The adjusting knob on a child's prosthetic cuff has an open recess in its face, with a screw at the bottom. Something has to close it.

- The recess is 10.2 mm across and 1.4 mm deep, measured from the knob's face. Its floor is a ledge round a 7.6 mm hole.
- A fixed post ends 0.3 mm below the ledge. The knob turns round it, so nothing may reach down into the hole.
- The outside should end flush with the knob, with nothing for clothes to catch on.
- A clinic must get at the screw with simple tools when it renews the cord, and close the recess again.
- It keeps out sand and sees no load beyond a fingertip's press. 300 are needed a year.

A flat disc does it: 10 mm across for 0.1 mm of play all round, and 1.4 mm thick to end flush. It rests on the ledge, which is 1.2 mm wide under the disc, and its underside is flat, so it stays clear of the post by the full 0.3 mm.

Since it must come out again, a half-round notch of 1.6 mm is cut through the rim for a bent pin. Alone it would give no hold: it reaches 0.8 mm in, over a ledge 1.2 mm wide, and its sides are straight, so the pin would stand on the ledge and couldn't get under the disc. The rim's lower edge is therefore cut back all round by a step 0.6 mm wide and 0.7 mm high. A 0.5 mm pin, bent square 1.2 mm from its end, goes down the notch and hooks under the rim beside it, and the disc still rests on 0.6 mm of ledge. A dab of soft silicone holds it and lets go when it is levered.

The face has a shallow dish, 7 mm across and 0.5 mm deep, which leaves 0.9 mm in the middle, enough for a finger's press. It is printed in PA12 powder, where such a small disc fills a gap in any build and needs no tool.

The part in FreeCAD (millimetres):

```python
"""Dial plug. z runs outward from the ledge that it rests on; the knob's face is at PLUG_T."""

import FreeCAD as App
import Part
from FreeCAD import Vector

PLUG_D, PLUG_T, PLUG_DISH = 10, 1.4, 7
PLUG_NOTCH = 1.6  # to prise it out by
PLUG_STEP, PLUG_STEP_H = 0.6, 0.7  # the rim is cut back underneath, so that a bent pin hooks under it


def bore(d, z0, z1, x=0.0, y=0.0):
    return Part.makeCylinder(d / 2, z1 - z0, Vector(x, y, z0))


def turned(edges):
    """A solid of revolution about z, from the edges of its half section in the XZ plane."""
    return Part.Face(Part.Wire(edges)).revolve(Vector(0, 0, 0), Vector(0, 0, 1), 360)


sides = Part.makePolygon([
    Vector(0, 0, PLUG_T - 0.5),
    Vector(0, 0, 0),
    Vector(PLUG_D / 2 - PLUG_STEP, 0, 0),
    Vector(PLUG_D / 2 - PLUG_STEP, 0, PLUG_STEP_H),
    Vector(PLUG_D / 2, 0, PLUG_STEP_H),
    Vector(PLUG_D / 2, 0, PLUG_T),
    Vector(PLUG_DISH / 2, 0, PLUG_T),
])
dish = Part.Arc(
    Vector(PLUG_DISH / 2, 0, PLUG_T),
    Vector(PLUG_DISH / 4, 0, PLUG_T - 0.38),
    Vector(0, 0, PLUG_T - 0.5),
).toShape()

part = turned(sides.Edges + [dish])
part = part.cut(bore(PLUG_NOTCH, -1, 5, 0, PLUG_D / 2))

result = part
Part.show(result)
```
